- The loop by which a garden bell hangs; it stands upright on the bell's crown and is welded there.
- Datum: the crown, flat for 29 mm across, with an 8 mm hole in the middle that must be closed against rain.
- It hangs on a hook of 7.94 mm rod, whose eye is 27 mm across inside. The contact point is 65.3 mm above the datum.
- To take the bell off, it is raised 26 mm on the hook, so the hook needs that much free depth below its rod.
- The bell rocks 30 degrees every way on this contact.
- Load: 300 N upward pull. Outdoors, with steady rubbing at the contact.
- 24 a year.

A chain link does this with one bent bar. I use 12.7 mm mild steel rod: thick enough to wear for a long time at the contact, and still free inside the 27 mm eye.

The link is 83 mm long and 50 mm wide before its foot is cut. That leaves an opening 24.6 by 57.6 mm, well over the 34 mm that the hook's rod and the lift need together.

A round bow would stand on a point, so 5 mm is milled off it. The flat is about 30 by 12 mm, which covers the hole and gives a seam to weld round, and 7.7 mm of bar remains above it.

The ends are upset and butt-welded in one straight leg, away from both bows. The joint shows as a ridge 16 mm across and 4 mm high.

CAD program (CadQuery, mm):

```python
"""Crown link. A chain link; its ends are upset and butt-welded in the left leg.

The origin is the middle of the uncut link; the crown is at z = -36.5.
"""

import cadquery as cq

link_d, link_length, link_w = 12.7, 83, 50
link_flat = 5  # taken off its lower bow, so that it stands on the crown
ridge_d, ridge_h, ridge_r = 16, 4, 0.6
link_r, link_leg = (link_w - link_d) / 2, link_length - link_w

legs = (
    cq.Workplane("XY", origin=(0, 0, -link_leg / 2))
    .pushPoints([(link_r, 0), (-link_r, 0)])
    .circle(link_d / 2)
    .extrude(link_leg)
)
bow = (
    cq.Workplane("XY", origin=(0, 0, link_leg / 2))
    .moveTo(link_r, 0)
    .circle(link_d / 2)
    .revolve(180, (0, 0, 0), (0, -1, 0))
)
ridge = (
    cq.Workplane("XY")
    .cylinder(ridge_h, ridge_d / 2)
    .edges("%CIRCLE")
    .fillet(ridge_r)
    .translate((-link_r, 0, 0))
)
below_flat = (
    cq.Workplane("XY", origin=(0, 0, link_flat - link_length / 2))
    .rect(2 * link_w, link_w)
    .extrude(-2 * link_flat)
)

link = legs.union(bow).union(bow.mirror("XY")).union(ridge).cut(below_flat)

result = link
```
